Under the hand plate of an exoskeleton lie a circuit board, plugs and leads, facing the back of the patient's hand. A lid has to shut them off. Datum: the middle of the plate's rear edge; mm right, forward.

- The plate's flat underside runs from −43 to 43 and from 2.7 to 81 forward.
- The board, 19 × 44.5 × 1 mm, is centred at (31, 25.25), against the roof of a pocket 19.6 × 45.1 mm and 4.1 deep, with the same centre. Nothing else holds it. Left of 26, the plate's tail stands right behind the pocket, and reaches down to 1.5 mm from the underside.
- A socket 9 mm wide, centred at 34, must stay open to the rear.
- Inserts for M2 countersunk screws lie at (−36, 10), (7, 10), (−26.5, 69) and (26.5, 69), in seats 7.5 wide and 1.2 deep.
- Plate and lid may shrink differently.
- Foam is glued underneath, so that face must be flat. 30 a year.

The lid is an 86 × 78.3 mm sheet only 1 mm thick, so that the plate stays close to the hand. It is printed in PA12; 30 a year don't pay for a mould.

Along the board's rear and right edges a rim, 0.7 mm thick at the rear and 1 mm at the right, stands 3.1 mm high. With the 1 mm board that fills the 4.1 mm pocket, so the lid holds the board without screws of its own. A 9.6 mm gap in the rim and the lid's edge leaves the socket open.

An M2 countersunk head is 1.24 mm deep and would go through the lid. At each screw a boss therefore adds 1.2 mm, inside the plate's seat. The bosses are 6.5 mm wide in 7.5 mm seats, and the holes 2.8 mm for 2 mm screws. That leaves the screws 0.4 mm or more each way for uneven shrinkage. The rim has less: 0.3 mm to the pocket's side and front walls, and as much to the plate's tail. For that its rear starts at 3 forward, level with the board's edge; level with the lid's edge, at 2.7, it would touch the tail from 21.5 to 26, and leave nothing for shrinkage. From 3 to 3.7 it still lies under the board's edge, and shuts the pocket below the tail. A centred head lies flush; one that sits 0.4 mm off centre stands about as much proud.

CAD program (build123d, mm):

```python
"""Hub cover. A smooth lid under the hand plate, from z = 0 down. It shuts board, plugs and leads off from the skin; its rim holds the board in its pocket, and leaves the control box's socket open to the rear."""

from build123d import *

PRINT_PLAY = 0.2
SUNK_HEAD = 2.24
PLATE_FRONT_L = 81
BELLY = (-43, 43, 2.7, PLATE_FRONT_L)
FINGER_PITCH = 26.5
PAD_R = 3
BOARD_T = 1
PLUG_PITCH = 1
JACK_ENDS = 3
JACK_H = 2.9
HUB_PINS = 7
HUB_L, HUB_W, HUB_AT, HUB_PLAY = 44.5, 19, (31, 25.25), 0.3  # lengthwise under the hand plate
HUB_POCKET = BOARD_T + JACK_H + PRINT_PLAY
HUB_OUT_Y = -3
HUB_COVER_T = 1
HUB_BOSS_D = 6.5
HUB_BOSS_H = 1.2
HUB_SCREW_HOLE = 2.8
HUB_SCREWS = [(-36, 10), (7, 10), (-FINGER_PITCH, 69), (FINGER_PITCH, 69)]


def bore(start, way, d, depth, mode=Mode.SUBTRACT):
    """A round hole (or boss) from a point, in the part that is being built."""
    with Locations(Plane(origin=start, z_dir=way)):
        Cylinder(d / 2, depth, align=(Align.CENTER, Align.CENTER, Align.MIN), mode=mode)


def countersink(start, way, d):
    with Locations(Plane(origin=start, z_dir=way)):
        Cone(d / 2, 0, d / 2, align=(Align.CENTER, Align.CENTER, Align.MIN), mode=Mode.SUBTRACT)


Z = Vector(0, 0, 1)


def patch(left, right, rear, front):
    """A round-cornered rectangle between these edges, in the sketch that is being drawn."""
    with Locations(((left + right) / 2, (rear + front) / 2)):
        RectangleRounded(right - left, front - rear, PAD_R)


def socket_width(pins):
    return (pins - 1) * PLUG_PITCH + JACK_ENDS


with BuildPart() as cover:
    with BuildSketch():
        patch(*BELLY)
    extrude(amount=-HUB_COVER_T)
    with BuildSketch():
        corner = Vector(HUB_AT[0] + HUB_W / 2, HUB_AT[1] - HUB_L / 2)  # the board's, so that the rim keeps off the plate's tail
        with Locations(corner):
            Rectangle(HUB_W, HUB_COVER_T - HUB_PLAY, align=(Align.MAX, Align.MIN))
            Rectangle(HUB_COVER_T, HUB_L, align=(Align.MAX, Align.MIN))
    extrude(amount=HUB_POCKET - BOARD_T)
    with Locations((HUB_AT[0] - HUB_OUT_Y, BELLY[2], 0)):
        Box(socket_width(HUB_PINS) + 2 * HUB_PLAY, 4 * HUB_COVER_T, 2 * HUB_POCKET, mode=Mode.SUBTRACT)
    for x, y in HUB_SCREWS:
        bore((x, y, 0), Z, HUB_BOSS_D, HUB_BOSS_H, Mode.ADD)
        bore((x, y, HUB_BOSS_H), -Z, HUB_SCREW_HOLE, HUB_BOSS_H + HUB_COVER_T)
        countersink((x, y, -HUB_COVER_T), Z, SUNK_HEAD * 2)

result = cover.part
```
